- Top cover of a 540 mm wide cabinet. Under it lies a bay with two controllers and the customer's control panels, whose warm air should be able to rise out.
- Datum: back face of the front panel, on the centreline.
- It lies on two steel side rails, 30 mm wide, centred 249 mm to either side. Each has M6 threads 145 and 545 mm behind the datum.
- It covers the top edges of the side skins, out to the full 540 mm, and ends with the frame 690 mm behind the datum.
- The front panel's top edge stands 6 mm above the rails; the roof should finish level with it.
- Nothing is stored on it. Indoors, in a cleanroom: no rust, no paint flakes.
- 60 a year.

Warm air has to get out through the cover, and the cover has to end level with the front panel. A 6 mm polypropylene sheet lying straight on the rails does the second without any folding. It is routed to 540 x 690 mm and needs no paint.

Three openings, 300 mm long, let the air rise: one 160 mm wide in the middle and two of 80 mm beside it. Together they give about (160 + 80 + 80) x 300 = 96,000 mm². Strips 65 mm wide remain between them, and the outer openings end 9 mm inside the rails, so the rails don't block them. What is left weighs 1.5 kg.

Four screws hold the sheet. Their holes are 10 mm for M6, because polypropylene grows more than the steel below: 498 mm between the screws gains about 1.5 mm in 20 K, and the holes allow 4 mm. Wide washers cover them.

The part in CadQuery (millimetres):

```python
"""Roof. The origin is in the middle of its top face, 345 mm behind the back of the front panel; Y runs rearward."""

import math
import cadquery as cq

WIDTH = 540
DEPTH = 900
TILT = 10
CHAMBER_PANEL = 570
PANEL_T = 12
SKIN_T = 6
SKIN_HOLE = 10
SIN = math.sin(math.radians(TILT))
BROW_Y = 2 * CHAMBER_PANEL * SIN
TUBE = 30
POST_X = WIDTH / 2 - SKIN_T - TUBE / 2
POST_Y = PANEL_T + TUBE / 2
REAR_Y = DEPTH - TUBE / 2
SHORT_RAIL = REAR_Y - POST_Y - TUBE - BROW_Y
SHORT_RAIL_Y = (REAR_Y + POST_Y + BROW_Y) / 2
SHORT_RAIL_FACE = (-200, 200)
VENTS, VENT_Y, VENT_LENGTH = ((-185, 80), (0, 160), (185, 80)), 480, 300
SIDES = (-1, 1)

SHORT_RAIL_SCREWS = [(side * POST_X, y) for side in SIDES for y in SHORT_RAIL_FACE]

roof = cq.Workplane("XY").rect(WIDTH, SHORT_RAIL + 2 * TUBE).extrude(-SKIN_T)

for x, width in VENTS:
    vent = (
        cq.Workplane("XY")
        .center(x, VENT_Y - SHORT_RAIL_Y)
        .rect(width, VENT_LENGTH)
        .extrude(-SKIN_T)
        .edges("|Z")
        .fillet(10)
    )
    roof = roof.cut(vent)

roof = (
    roof.faces(">Z")
    .workplane(origin=(0, 0, 0))
    .pushPoints(SHORT_RAIL_SCREWS)
    .hole(SKIN_HOLE)
)

result = roof
```
